A hobby servo turns a robot's wrist through this small gear, 82 degrees each way from centre. Heights count from the servo's mounting ears, on its shaft's axis. The servo's plastic horn has a hub 8.3 mm across from z = 12, and one arm 6 wide, from z = 15.2 to 17.6, ending 9.1 from the axis. With the servo centred, the arm points away from the driven gear. That gear has 20 teeth of module 1.25 and 28 degree pressure angle, 19.8 mm away, from z = 13.4 up to a collar at z = 22.9. The housing leaves a pocket 20.4 across up to z = 19, and 18.75 across from there to a roof at z = 24, which has a 7.4 mm hole over the shaft. An M3 thread in the shaft holds everything down. The torque is 0.33 N m rated and 1 N m stalled. Ten are needed a year.

Eleven teeth give a pitch radius of 6.9 mm, so a tooth carries 48 N at rated torque and 145 N stalled. Over 9.2 mm of shared face that is about 12 and 37 MPa at the root. Solid PLA in fine layers bears this, but not a long stall. A profile shift of 0.3 modules and fully rounded roots thicken the teeth where they break, and a 1.1 mm flange ties their lower ends.

The horn's spline already fits the servo, so the gear sits over the horn, in an 8.4 mm bore with a 6.1 mm slot for the arm. The slot would cut the teeth on that side to pieces. Its cheeks therefore fill three tooth gaps, up to 7 mm of the 10.6 mm height. That side never comes into mesh within 82 degrees.

A 6.8 mm boss stands in the roof's hole and takes a countersunk screw.

The model, in CadQuery:

```python
"""Pinion. Sits over the servo's horn, whose arm drives it by a slot on the side that never comes into mesh: 11 MPa with the servo stalled.
The teeth, which stand on a flange, then bear 37 MPa in their root fillets, and a third of that at rated torque.
The origin is on the shaft's axis, 12 above the servo's ears; with the servo centred, the driven gear lies at +x."""

import math
import cadquery as cq

GAP = 0.3  # between printed faces that slide
PUSH = 0.2  # between printed faces that are pushed together or glued
LEAD_IN = 0.5
M3_CLEAR = 3.4
FAR = 200  # length of cutters that pass right through
MODULE = 1.25
PRESSURE_ANGLE = 28
PINION_TEETH = 11
BACKLASH = 0.2
PINION_SHIFT, PINION_ADDENDUM, DEDENDUM, ROOT_ROUND = 0.3, 0.9, 1.15, 0.3  # in modules; ROOT_ROUND: height of the fully rounded root
PINION_Z, PINION_H = 12, 10.6
BOSS_D = 6.8
BOSS_H = 3.4
BOSS_SINK = 0.2
ARM_L = 9.3
ARM_W = 6
ARM_TOP = 17.6
GEAR_Z = 13.4  # the teeth mesh from here to the pinion's top, over 9.2
HORN_HUB = 8.3


def turned(profile):
    """A polygon of (radius, z), revolved about z."""
    return cq.Workplane("XZ").polyline(profile).close().revolve(360, (0, 0), (0, 1))


def gear_outline(teeth, shift=0, addendum=1):
    """Pointed involute teeth on broad, fully rounded roots, with one tooth centred on +x."""
    pressure, pitch = math.radians(PRESSURE_ANGLE), MODULE * teeth / 2
    base, tip, root = pitch * math.cos(pressure), pitch + MODULE * (addendum + shift), pitch - MODULE * (DEDENDUM - shift)
    half = (MODULE * (math.pi / 2 + 2 * shift * math.tan(pressure)) - BACKLASH / 2) / (2 * pitch) + math.tan(pressure) - pressure
    foot = root + MODULE * ROOT_ROUND

    def flank(tooth, side, r):
        roll = math.acos(min(base / r, 1))
        angle = 2 * math.pi * tooth / teeth + side * (half - math.tan(roll) + roll)
        return r * math.cos(angle), r * math.sin(angle)

    outline = cq.Workplane("XY").moveTo(*flank(0, -1, foot))
    for k in range(teeth):
        outline = (
            outline
            .spline([flank(k, -1, foot + (tip - foot) * share) for share in (0.1, 0.3, 0.6, 1)], includeCurrent=True)
            .lineTo(*flank(k, 1, tip))
            .spline([flank(k, 1, foot + (tip - foot) * share) for share in (0.6, 0.3, 0.1, 0)], includeCurrent=True)
            .threePointArc(flank(k + 0.5, 0, root), flank(k + 1, -1, foot))
        )
    return outline.close()


PINION_SCREW_Z = PINION_H + BOSS_H - BOSS_SINK

seat = ARM_TOP - PINION_Z
hub_r = (HORN_HUB + PUSH / 2) / 2

pinion = cq.Workplane("XY").circle(ARM_L).extrude(GEAR_Z - GAP - PINION_Z)
pinion = pinion.union(gear_outline(PINION_TEETH, PINION_SHIFT, PINION_ADDENDUM).extrude(PINION_H))

# cheeks and roof of the slot fill three tooth gaps
spread = math.radians(1.5 * 360 / PINION_TEETH)
rim_x, rim_y = -ARM_L * math.cos(spread), ARM_L * math.sin(spread)
cheeks = (
    cq.Workplane("XY")
    .lineTo(rim_x, rim_y)
    .threePointArc((-ARM_L, 0), (rim_x, -rim_y))
    .close()
    .extrude(seat + 1.4)
)
pinion = pinion.union(cheeks)
pinion = pinion.union(cq.Workplane("XY").circle(BOSS_D / 2).extrude(PINION_H + BOSS_H))

pinion = pinion.cut(turned([(0, 0), (hub_r + GAP, 0), (hub_r, GAP), (hub_r, seat), (0, seat)]))
pinion = pinion.cut(
    cq.Workplane("XY")
    .box(FAR, ARM_W + PUSH / 2, seat, centered=(False, True, False))
    .translate((-FAR, 0, 0))
)
# lead-in for the arm
pinion = pinion.cut(
    cq.Workplane("YZ")
    .polyline([(-ARM_W / 2 - LEAD_IN, 0), (ARM_W / 2 + LEAD_IN, 0), (0, ARM_W / 2 + LEAD_IN)])
    .close()
    .extrude(-FAR)
)
screw = turned([(0, BOSS_SINK), (2.75, BOSS_SINK), (2.75, -0.4), (M3_CLEAR / 2, -1.45), (M3_CLEAR / 2, -PINION_H), (0, -PINION_H)])
pinion = pinion.cut(screw.translate((0, 0, PINION_SCREW_Z)))

result = pinion
```
